- What it is: the left shell of the curved, hollow hand grip between a vacuum cleaner's wand and hose; air flows through it.
- Datum: the grip's front end, x = 0, on its centre line.
- Right shell: follows the centre line chosen here. It has a tongue 1.2 × 1.2 mm along the joint's inner edge; the joint must be airtight.
- Tool cone, glued in front: about 32.3 mm across, with a collar 39.4 mm across and 2.1 mm thick at x = 15; it ends at x = 43.
- Hose cuff at the rear: a 36 mm neck that must turn, with a 38.4 mm collar 9 mm inside the end.
- Air slider on top: body 19.2 mm wide, 44 mm long, 20 mm travel; wings 24 mm wide, 1.6 mm thick. It uncovers a bleed hole.
- Loads: 100 N along the wand, 63 N from the hose.
- 100,000 a year.

A comfortable grip is curved, and a curved bore can't be cored in one piece. So each shell is moulded in ABS with a straight pull and the two are welded along the middle.

The tube is 46 mm outside with 3 mm walls. It runs 68 mm straight, then bends gently by 29° and more tightly by 47°, so that the hose drops away behind the hand. A step along the inner edge takes the other shell's tongue with 0.1 mm of play and lines the halves up for welding. It leaves 1.6 mm of wall outside.

Inner ribs do the holding. Two straddle the tool cone's collar, a third steadies its tail, and two more carry the cuff's neck with 0.25 mm of radial play, so the cuff can turn.

The slider lies sunk in a pocket with a floor 1.7 mm thick and a 2.2 mm groove for its wings. This shell holds half of the bleed hole, 15 × 6.5 mm.

The model, in CadQuery:

```python
"""Left grip."""

from math import radians, tan
import cadquery as cq

PLAY = 0.3
CONE_COLLAR = 15
GRIP_R, GRIP_BORE, GRIP_RUN, GRIP_BENDS, GRIP_TAIL = 23, 20, 68, ((280, 29), (70, 47)), 12
SLIDER_ANGLE, SLIDER_L, SLIDER_HALF, SLIDER_TRAVEL = 19, 44, 9.6, 20
TRACK_Z = 14.2
WING = 12
TRACK_END = (SLIDER_L + SLIDER_TRAVEL) / 2


def slope(angle):
    return tan(radians(angle))


def bend(radius, angle):
    """From the start of a downward bend to its end."""
    return cq.Location((0, 0, -radius), (0, 1, 0), angle) * cq.Location((0, 0, radius))


SLIDER = cq.Location((GRIP_RUN, 0, 0)) * bend(GRIP_BENDS[0][0], SLIDER_ANGLE)
TAIL = cq.Location((GRIP_RUN, 0, 0)) * bend(*GRIP_BENDS[0]) * bend(*GRIP_BENDS[1]) * cq.Location((GRIP_TAIL, 0, 0))


def grip_tube(r):
    tube = cq.Workplane("YZ").circle(r).extrude(GRIP_RUN)
    place = cq.Location((GRIP_RUN, 0, 0))
    for radius, angle in GRIP_BENDS:
        elbow = cq.Workplane("YZ").circle(r).revolve(angle, (0, -radius, 0), (1, -radius, 0))
        tube = tube.union(elbow.val().moved(place))
        place = place * bend(radius, angle)
    tail = cq.Workplane("YZ").circle(r).extrude(GRIP_TAIL)
    return tube.union(tail.val().moved(place))


def track(x0, x1, z0, z1, depth, draft=1):
    """A block or pocket of the slider's track, drawn from the grip's middle plane."""
    less = depth * slope(draft)
    block = (
        cq.Workplane("XZ")
        .center((x0 + x1) / 2, (z0 + z1) / 2)
        .rect(x1 - x0, z1 - z0)
        .workplane(offset=depth)
        .rect(x1 - x0 - 2 * less, z1 - z0 - 2 * less)
        .loft()
    )
    return block.val().moved(SLIDER)


def track_pockets():
    """The grooves for the slider's wings, with room for its gate's scar, its sunk bed, and the air hole."""
    e, z = TRACK_END + 0.2, TRACK_Z
    return [
        track(-e, e + 0.7, z, z + 2.2, WING + PLAY),
        track(-e, e, z + 1, 30, SLIDER_HALF + PLAY),
        track(3 - e, SLIDER_TRAVEL - 2 - e, z - 4, z + 1, 6.5),
    ]


def grip_rib(bore):
    return (
        cq.Workplane("XY")
        .polyline([(-1.3, GRIP_BORE + 1), (-0.9, bore), (0.9, bore), (1.3, GRIP_BORE + 1)])
        .close()
        .revolve(360, (0, 0, 0), (1, 0, 0))
        .val()
    )


def grip_half():
    # One of two welded halves, since a grip in one piece needs a curved core
    half = grip_tube(GRIP_R).cut(grip_tube(GRIP_BORE))

    # ribs for the cone and the cuff, and the slider's floor
    for x, bore in ((-2.3, 16.22), (2.3, 16.22), (25, 16)):
        half = half.union(grip_rib(bore).moved(cq.Location((CONE_COLLAR + x, 0, 0))))
    for x in (-2, -7.6):
        half = half.union(grip_rib(18.25).moved(TAIL * cq.Location((x, 0, 0))))
    floor = track(-TRACK_END - 2.4, TRACK_END + 2.8, TRACK_Z - 1.7, 30, 22, -1)
    half = half.union(grip_tube(GRIP_R - 1).intersect(floor))

    # drafted ends, the middle plane and the slider's track
    front = cq.Workplane("XY").box(9, 60, 60).translate((-4.5, 0, 0)).rotate((0, 0, 0), (0, 0, 1), 1)
    back = cq.Workplane("XY").box(9, 60, 60).translate((4.5, 0, 0)).rotate((0, 0, 0), (0, 0, 1), -1)
    other_half = cq.Workplane("XY").box(340, 30, 190).translate((150, 15, -55))
    tools = [front.val(), back.val().moved(TAIL), other_half.val(), *track_pockets()]
    return cq.Workplane(obj=half.val().cut(*tools).clean())


def grip_tongue(play):
    """It locates the halves for welding; the slider's track interrupts it."""
    gap = cq.Workplane("XZ").center(0, 20).rect(2 * (TRACK_END + 5), 20).extrude(5)
    slab = (
        cq.Workplane("XY")
        .box(300 + play, 1.2 + play, 150, centered=False)
        .translate((-play, -1.2 - play, -120))
    )
    return (
        grip_tube(GRIP_BORE + 1.3 + play)
        .cut(grip_tube(GRIP_BORE + 0.1 - 2 * play))
        .cut(gap.val().moved(SLIDER))
        .intersect(slab)
    )


result = grip_half().cut(grip_tongue(0.1))
```
